This cover encloses the gearbox and driver board on the wearer's right hip and carries the mode switch. Origin: the drive's output axis, at the pod's inner face. X runs up the pod, Z outward.

The gear case is 36 mm in radius round the axis and 72 mm wide above it, and its lid ends at Z 39.7. The motor housing reaches X 104.5. The board covers X −12 to 94, 44 mm wide; its screw heads reach Z 49.2.

There are three radial M2.5 threads. Two are in the case's nose at Z 12.3, 22° either side of straight down. One is in the upper end at X 104, Z 20.3.

The post's housing passes under the upper end from X 106, as high as Z 13, and a cable enters there. The switch snaps into a 1.8 mm wall. Its body is 26 × 8 mm and 5.5 mm deep, centred on the front flank at X 13, Z 12, long side along X.

Arms brush past it, and dust and splashes reach it. 200 a year.

The switch sets the width. The case's 36 mm plus the switch's 5.5 mm of depth make 41.5 mm, so the flanks stand at 42 mm. The board sets the height: the inside is 50.9 mm high, 1.7 mm over the screw heads, and the outside 53 mm. The crown slopes in all round, so a swinging arm slides over it.

At this volume a handed cover doesn't earn a mould, so it is printed in PA12 with 1.8 mm walls and painted. Printing also forms the inward pads that rest on the case at each screw. The heads sink into them, clear of sleeves. The pads are 7 mm across and the heads' bores 5 mm, so a 1 mm ring joins each screw's seat to the wall. Pads of 6 mm would leave only 0.5 mm, and PA12 wants about 0.8 mm to print soundly. The upper pad ends at Z 16.8, 0.3 mm above the motor housing.

Over the motor the skirt is cut back to Z 13.5. That clears the post's housing by 0.5 mm and leaves the cable its way in. A plain edge there would leave a slot between skirt and case, open toward the wearer and 42 − 1.8 − 36 = 4.2 mm wide along the flanks, through which splashes and dust could reach the driver board. So the edge at Z 13.5 has an inward lip, 1.8 mm thick, that ends 0.5 mm from the case. A notch 6 mm wide at X 103, Y 16.5 passes the 5 mm cable. The lip also goes round the motor housing's four lobes, which reach up to Z 16.5: two stand out to 37.5 mm from the middle at X 72, and two, 4.2 mm in radius, are centred at X 94, 26.5 mm from the middle. It starts at X 35.3, 0.5 mm from a wall of the pod's back, which closes the skirt below there. The 0.5 mm that stays open turns splashes away, but fine dust can still creep in. The switch's opening is 26.2 × 8.2 mm.

The crown has sunk panels that leave a raised cross, with 1.2 mm of wall under them. A fine seam line and a shallow flute near the switch complete the outside.

The model, in build123d:

```python
"""Right hip cover."""

import cmath
import functools
import math
from build123d import *

WALL = 1.8  # printed covers
CLEAR = {2.5: 2.9, 3: 3.4, 4: 4.5, 5: 5.5}
MOTOR_X = 72
OUTPUT, MOTOR = (0, 0), (MOTOR_X, 0)
CASE_R, CASE_CORNER = 36, (70, 24, 12)
MOTOR_BOSS_R, LOBE_R, FILLET = 32.5, 4.2, 3.2
MOUNT_SCREWS = [(94, 26.5), (48, 25), (48, -25), (94, -26.5)]
MOUNT_DOWELS = [(MOTOR_X, 34.3), (MOTOR_X, -34.3)]
CABLE_D, CABLE_ENTRY = 5, (103, 16.5)
COVER_PAD = 2
COVER_SCREW_Z = 12.3
TAIL_SCREW_Z = 20.3
HIP_POD = (42, 42)
POD_END, POD_CORNER = 109, 32
CROWN = [(35, 0, 0), (40.8, 0.7, 2.6), (46, 3.9, 6), (50, 9.6, 11), (53, 17, 18)]  # height, inset, inset at the motor end, for the board
CROWN_INSIDE = [(35, WALL, WALL), (40.4, 2.4, 4.3), (44.9, 5.2, 7.2), (48.5, 10.3, 11.7), (50.9, 17, 17.8)]
CROSS_X, CROSS_ANGLE, CROSS_WIDTH, CROSS_DEPTH = 31, 36, 18, 0.9
SKIRT_STEP = (36, 13.5)  # the hip cover's skirt is cut back from this X, up to this Z
LIP_X, LIP_GAP = 35.3, 0.5  # the lip on the skirt's edge: where it starts, and its gap to the case, the cable and the pod back's wall
SWITCH_AT = (13, 12)
SWITCH_SIZE = (26, 8, 5.5)
SEAM_Z, SEAM, FLUTE = 34, (0.6, 0.4), (94, 50, 5, 0.6)  # the line under the crown: height; width and depth; the flute under the hip's switch: from and through these degrees, radius, depth
ACROSS = Plane((0, 0, 0), (1, 0, 0), (0, -1, 0))  # sketches in X and Z
CUT = Mode.SUBTRACT


def course(corners, closed=False):
    """Straights and arcs through corners (x, y, radius), each as (start, end, angle turned)."""
    spots, arcs = [complex(c[0], c[1]) for c in corners], []
    for k, (corner, spot) in enumerate(zip(corners, spots)):
        if len(corner) < 3:
            arcs.append((spot, spot, 0))
            continue
        come, go = spot - spots[k - 1], spots[(k + 1) % len(spots)] - spot
        turn = cmath.phase(go / come)
        back = corner[2] * math.tan(abs(turn) / 2)
        arcs.append((spot - back * come / abs(come), spot + back * go / abs(go), turn))
    return joined(arcs, closed)


def joined(arcs, closed):
    runs = []
    for arc, after in zip(arcs, arcs[1:] + arcs[:closed]):
        runs += [arc, (arc[1], after[0], 0)]
    return [run for run in runs if abs(run[1] - run[0]) > 1e-6]


def enclosed(runs):
    with BuildSketch() as sketch:
        with BuildLine():
            for start, end, turn in runs:
                middle = (start + end) / 2 - 0.5j * (end - start) * math.tan(turn / 4)
                spots = [(p.real, p.imag) for p in (start, middle, end)]
                ThreePointArc(*spots) if turn else Line(spots[0], spots[2])
        make_face()
    return sketch.sketch


def outline(*corners):
    return enclosed(course(corners, True))


def rectangle(x0, x1, y0, y1, r=0):
    return outline(*[(x, y, r) if r else (x, y) for x, y in ((x0, y0), (x1, y0), (x1, y1), (x0, y1))])


def oval(w, h, r):
    return rectangle(-w / 2, w / 2, -h / 2, h / 2, r)


def discs(points, r):
    with BuildSketch() as sketch:
        with Locations(*points):
            Circle(r)
    return sketch.sketch


def belted(*circles):
    """The outline of a belt round circles (x, y, r), given anticlockwise."""
    normals = []
    for a, b in zip(circles, circles[1:] + circles[:1]):
        span = complex(b[0] - a[0], b[1] - a[1])
        normals.append(cmath.phase(span) - math.acos((a[2] - b[2]) / abs(span)))
    return enclosed(joined([(complex(x, y) + cmath.rect(r, normals[k - 1]), complex(x, y) + cmath.rect(r, normals[k]), (normals[k] - normals[k - 1]) % math.tau) for k, (x, y, r) in enumerate(circles)], True))


def blended(sketch, r, play=0.0):
    """The sketch with the radius r of a cutter in its inside corners, and that much play all round."""
    rim = sketch.faces()[0].outer_wire().offset_2d(r).offset_2d(play - r)
    face = Face(rim)
    return Sketch([face if face.normal_at().Z > 0 else -face])


def layer(sketch, z0, z1, mode=Mode.ADD, on=Plane.XY):
    """Extrudes a sketch between two heights above a plane."""
    extrude(on.offset(z0).location * sketch, amount=z1 - z0, dir=on.z_dir, mode=mode)


def revolved(profile):
    """A body of revolution about Z from corners (r, z, radius)."""
    with BuildPart() as body:
        revolve(ACROSS.location * outline(*profile), Axis.Z)
    return body.part


def sink(places, profile, above=0.0):
    """Cuts a round hole of that profile (r, z) at each place, whose Z points out of the work."""
    tool = revolved([(0, above), *([(profile[0][0], above)] if above else []), *profile, *([(0, profile[-1][1])] if profile[-1][0] else [])])
    add([place * tool for place in places], mode=CUT)


def nose_screw_places(angles):
    return [Rot(0, 0, a) * Pos(CASE_R, 0, COVER_SCREW_Z) * Rot(0, 90, 0) for a in angles]


def tail_screw_place():
    return Pos(MOTOR_X + MOTOR_BOSS_R - 0.5, 0, TAIL_SCREW_Z) * Rot(0, 90, 0)


def pod_outline(pod, inset, tail=None):
    r, half = pod
    x, y = POD_END - POD_CORNER - (0 if tail is None else tail - inset), half - POD_CORNER
    return belted((*OUTPUT, r - inset), (x, -y, POD_CORNER - inset), (x, y, POD_CORNER - inset))


def pod_body(pod, crown):
    with BuildPart() as body:
        loft([Pos(0, 0, z) * pod_outline(pod, *insets) for z, *insets in crown])
        layer(pod_outline(pod, crown[0][1]), 0, crown[0][0])
    return body.part


def pod_cover(pod, angles):
    with BuildPart() as cover:
        add(pod_body(pod, CROWN))
        add(pod_body(pod, CROWN_INSIDE), mode=CUT)
        cross = [Pos(CROSS_X, 0) * Rot(0, 0, way * CROSS_ANGLE) * oval(200, CROSS_WIDTH, 0) for way in (1, -1)]
        layer(pod_outline(pod, 8) - cross, CROWN[-1][0] - CROSS_DEPTH, CROWN[-1][0] + 1, CUT)
        layer(pod_outline(pod, -1) - pod_outline(pod, SEAM[1]), SEAM_Z - SEAM[0], SEAM_Z, CUT)
        places = nose_screw_places(angles) + [tail_screw_place()]
        for place in places:
            layer(discs([OUTPUT], 3.5), 0, (POD_END - place.position.X if place.position.X > 0 else pod[0] - CASE_R) - 0.6, on=Plane(place))  # pad under each screw, with a ring of 1 round the head's bore
        sink([place * Pos(0, 0, COVER_PAD) for place in places], [(2.5, 0), (CLEAR[2.5] / 2, 0), (CLEAR[2.5] / 2, -COVER_PAD)], 6)
    return cover.part


HIP_SCREWS = (158, 202)


def switch_place():
    return Plane((SWITCH_AT[0], HIP_POD[0], SWITCH_AT[1]), (1, 0, 0), (0, 1, 0)).location


def skirt_lip():
    """From the cover's wall to the gear case and its motor housing, with a notch for the cable."""
    (x, y, r), (cable_x, cable_y), notch = CASE_CORNER, CABLE_ENTRY, CABLE_D / 2 + LIP_GAP
    gearbox = belted((*OUTPUT, CASE_R), (x, -y, r), (x, y, r))
    flange = blended(discs([MOTOR], MOTOR_BOSS_R) + discs(MOUNT_SCREWS, LOBE_R) + discs(MOUNT_DOWELS, 3.2), FILLET)
    band = pod_outline(HIP_POD, WALL / 2) & rectangle(LIP_X, POD_END, -50, 50)
    return band - blended(gearbox + flange, FILLET, LIP_GAP) - belted((cable_x, -cable_y, notch), (*MOTOR, notch))


@functools.cache
def make_left_hip_cover():
    (x, z), (start, angle, r, deep) = SKIRT_STEP, FLUTE
    with BuildPart() as cover:
        add(pod_cover(HIP_POD, HIP_SCREWS))
        layer(skirt_lip(), z - WALL, z + WALL)  # the skirt's cut trims it to one wall's thickness
        layer(outline((x - 2, -1), (POD_END + 5, -1), (POD_END + 5, z), (x + 4, z, 2)), -50, 50, CUT, ACROSS)
        layer(oval(SWITCH_SIZE[0] + 0.2, SWITCH_SIZE[1] + 0.2, 4), -4, 1, CUT, Plane(switch_place()))
        revolve(Rot(0, 0, start) * ACROSS.location * discs([(HIP_POD[0] + r - deep, SWITCH_AT[1])], r), Axis.Z, angle, mode=CUT)
    return cover.part


left = make_left_hip_cover()
about = Plane.XZ

with BuildPart() as right:
    add(left)
    mirror(about=about, mode=Mode.REPLACE)

result = right.part
```
